This upright carries the bar that holds syringes down on a pump. The user lifts it, swings it aside and lets it spring back.

Datum: the face on which the bar rests, z up. The bar is 2.5 mm thick with a 5.5 mm hole, and a knob with an M5 thread 8 mm deep clamps it. The post slides and turns in an 8 mm bore in a plastic block, from z = -2 to -36.5 at rest. Below that comes a steel deck with an 8.8 mm hole and its underside at z = -38.

A coil spring under the deck pulls the post down: 13 mm outside, 11.2 inside, 102 free, 0.25 N/mm. It should give at least 10 N at rest. Lift: 35 mm, to a firm stop. A 6 mm DIN 6799 clip on the post lands on the block at rest. The case floor is at z = -112. Spilt saline and ethanol reach it. 400 a year.

Saline and ethanol call for stainless, and 303 turns freely. The whole post comes from one bar, with its 14 mm head as the largest diameter.

The shank is 7.9 mm, for 0.1 mm of play in the bore. It reaches z = -73, which is 35 mm below the deck. There it steps up to 10.5 mm, too large for the deck's hole, so the step is the lift's stop. It also guides the spring from inside.

The step is 23 mm long and ends at a 2 mm head. The spring is then 58 mm long at rest and 23 mm when lifted: (102 - 58) × 0.25 = 11 N, rising to 20 N. The head ends at z = -98, clear of the floor.

A groove just below the datum face takes the clip. The M5 stub is 9 mm long, with a relief at its root so that the thread runs out cleanly and the bar seats flat.

The part in OpenSCAD (millimetres):

```openscad
// Post. Origin: the shoulder that carries the clamp.

$fn = 96;

FOOT_H = 12;
PLATE_T = 2;
SHEET_T = 1.5;
BOTTOM = FOOT_H + PLATE_T;
DECK = BOTTOM + 76;
HOLDER_H = 34.5;
JOURNAL_CHAMFER = 0.5;
CLAMP_LIFT = 2;
CLAMP_Z = DECK + HOLDER_H + CLAMP_LIFT;
POST_D = 8;
POST_PLAY = 0.1;
POST_TRAVEL = 35;
// for an E-clip DIN 6799, and M5 for the knob
CLIP_GROOVE = [6, 0.75];
STUB_D = 5;
STUB_L = 9;
STUB_RELIEF = [3.8, 1.5];
CLAMP_SPRING_L = 58;
POST_SHANK = CLAMP_Z - DECK + SHEET_T + POST_TRAVEL;
// the step guides the spring and ends the lift
POST_STEP = [10.5, CLAMP_SPRING_L - POST_TRAVEL];
POST_HEAD = [14, 2];

module post() {
    shank_r = (POST_D - POST_PLAY) / 2;
    step_z = -POST_SHANK - POST_STEP[1];
    head_z = step_z - POST_HEAD[1];

    rotate_extrude()
        polygon([
            [0, head_z],
            // head
            [POST_HEAD[0] / 2, head_z],
            [POST_HEAD[0] / 2, step_z],
            // step
            [POST_STEP[0] / 2, step_z],
            [POST_STEP[0] / 2, -POST_SHANK],
            // shank with the clip groove
            [shank_r, -POST_SHANK],
            [shank_r, -CLAMP_LIFT],
            [CLIP_GROOVE[0] / 2, -CLAMP_LIFT],
            [CLIP_GROOVE[0] / 2, -CLAMP_LIFT + CLIP_GROOVE[1]],
            [shank_r, -CLAMP_LIFT + CLIP_GROOVE[1]],
            [shank_r, 0],
            // stub with its relief and chamfer
            [STUB_RELIEF[0] / 2, 0],
            [STUB_RELIEF[0] / 2, STUB_RELIEF[1]],
            [STUB_D / 2, STUB_RELIEF[1]],
            [STUB_D / 2, STUB_L - JOURNAL_CHAMFER],
            [STUB_D / 2 - JOURNAL_CHAMFER, STUB_L],
            [0, STUB_L]
        ]);
}

post();
```
